- Job: hold a centrifuge lid's striker without power, and work a switch that proves it.
- Datum: pivot centre; x toward the striker, y up, h from the frame's face, mm.
- Pivot: 4 mm shoulder screw with a bush, 5.5 outside, its 0.75 flange toward the frame.
- Striker axis: x 2.5, h 10.5. Neck 3.5 diameter from y 31.4 to 38.8; head below it 6.5 diameter, pulling up with 216 N.
- Frame flange above, underside at y 38.5.
- With the lid open, a sprung plunger, 6.5 diameter, stands on the striker's axis up to y 34.5. It holds the finger aside, so that the switch can't report a lock.
- Frame tabs end at x -3.25: one at y 23 to 24.5, one at y -22 to -23.5. They should limit the swing to 4.5°.
- Spring, 7 outside, pushes toward +x with 6.5 N at x -13.5, y 16.
- Solenoid rod, 3 diameter, 15 g and loose, pushes toward +x with 8 N at x -17.5, y -46, h 10. Switch button at the same x, y -53.5, h 6, pushes the same way with 0.5 N.
- Release wire arrives along -x at y 34, h 18.
- Sideways jolts must not open it. 4,000 a year.

The lock has to catch, be pushed from two sides and signal, all in one swinging piece. I cut it from 2 mm S355 and bend it twice, with a 2 mm inside radius.

The upper bend makes the finger. It is 6.6 mm high, fills the neck with 0.1 mm of play below, and overlaps the striker's head by 1.5 mm. The pull acts within 0.2 mm of the pivot's line, so it hardly turns the latch. The finger runs on past the striker so that the release wire can push it.

A swing of 4.5 degrees moves the finger's lower edge 31.5 x sin 4.5° = 2.5 mm, enough to clear the head. The two long edges are offset to meet the frame's tabs at either end of this swing.

The lower bend is a paddle for solenoid and switch. At 46 mm from the pivot, 8 N gives 368 N mm against about 120 from the spring. A broad wing at the top weighs against the tail and leaves the latch only about 60 g mm out of balance. The solenoid's loose rod counts for more: a jolt can throw it against the paddle with 15 x 46 = 690 g mm, toward open. Against the 630 g mm that remain, the spring has 6.5 x 16 = 104 N mm, less 0.5 x 53.5 = 27 for the switch. That keeps the latch shut up to about 120 m/s², or 12 g, but only while the rod already lies against the paddle. Nothing keeps it there, and from further back it strikes with a run-up, so that a weaker jolt can open the latch. As drawn, the need is missed: the solenoid must have a return spring on its rod. One of 2 N holds the rod back up to 2 N / 15 g = 133 m/s², or 13 g, which is more than a shove on the bench gives, and leaves 6 x 46 = 276 N mm to open the latch. A harder blow could still start to open it.

The part in OpenSCAD (millimetres):

```openscad
// Latch. Here x = 0 is the striker's axis and y = 0 the upper face of the frame's flange, so the pivot's centre is at PIVOT.
// z = 0 is the sheet's face toward the frame, 0.8 from the frame's face; STRIKER_OUT and LATCH_OUT count from the frame's back.

$fn = 96;
eps = 0.01;

SHEET_T = 1.5;
NECK_D = 3.5;
STRIKER_OUT = 12;
CATCH = -8.5;
PIVOT = [-2.5, -40];
PIVOT_HOLE = 5.5;
RELEASE = 4.5;
FINGER = 6.6;  // height of the latch's finger, which lies in the striker's neck; the frame's flange backs it against a pull
LATCH_T = 2;
BUSH_FLANGE = 0.75;
LATCH_BACK = -16;
PADDLE = -20;
WING = [-50, -17];
LATCH_OUT = SHEET_T + 0.05 + BUSH_FLANGE;
SPRING_SEAT = -62;
TAB = 5.75;
LATCH_SPRING_Y = -24;
SOLENOID = [-62, -86];
SWITCH = [-29, -102.5];

LATCH_BEND_R = LATCH_BACK - PADDLE - LATCH_T;

root = LATCH_T + LATCH_BEND_R;
top = CATCH + FINGER;
out = STRIKER_OUT - LATCH_OUT;
inner = -NECK_D / 2 - root;
tail = SOLENOID[1] + 4;
end = SWITCH[1] + 5;
eye = 5.5;
stop = -TAB - (PIVOT[1] - SPRING_SEAT + SHEET_T) * tan(RELEASE);

// A square bend upward from the edge of a sheet that lies on Z = 0, left of the line,
// with its flange up to the given height.
module bend(start, end, height, t = LATCH_T, r = LATCH_BEND_R) {
    way = end - start;
    translate([start[0], start[1], 0])
        rotate(atan2(way[1], way[0]) - 90)
            rotate([90, 0, 0])
                translate([0, 0, -norm(way)])
                    linear_extrude(norm(way)) {
                        translate([0, t + r])
                            intersection() {
                                difference() {
                                    circle(t + r);
                                    circle(r);
                                }
                                translate([0, -t - r])
                                    square(t + r);
                            }
                        translate([r, t + r])
                            square([t, height - t - r]);
                        translate([-eps, 0])
                            square([eps, t]);
                    }
}

module plate() {
    difference() {
        union() {
            polygon([
                [inner, top], [WING[0], top], WING, [LATCH_BACK, WING[1]],
                [LATCH_BACK, end], [stop, end], [stop, PIVOT[1] - eye],
                [PIVOT[0], PIVOT[1] - eye], [PIVOT[0], PIVOT[1] + eye],
                [inner, PIVOT[1] + 10]
            ]);
            translate(PIVOT)
                circle(eye);
            translate([LATCH_BACK - 4, LATCH_SPRING_Y - 2.5 / 2])
                square([4, 2.5]);
        }
        translate(PIVOT)
            circle(PIVOT_HOLE / 2);
        translate([LATCH_BACK - eps, tail])
            square([1.5 + eps, 2]);
    }
}

union() {
    linear_extrude(LATCH_T)
        plate();
    bend([inner, CATCH], [inner, top], out + 11);
    bend([LATCH_BACK, tail], [LATCH_BACK, end], 13);
}
```
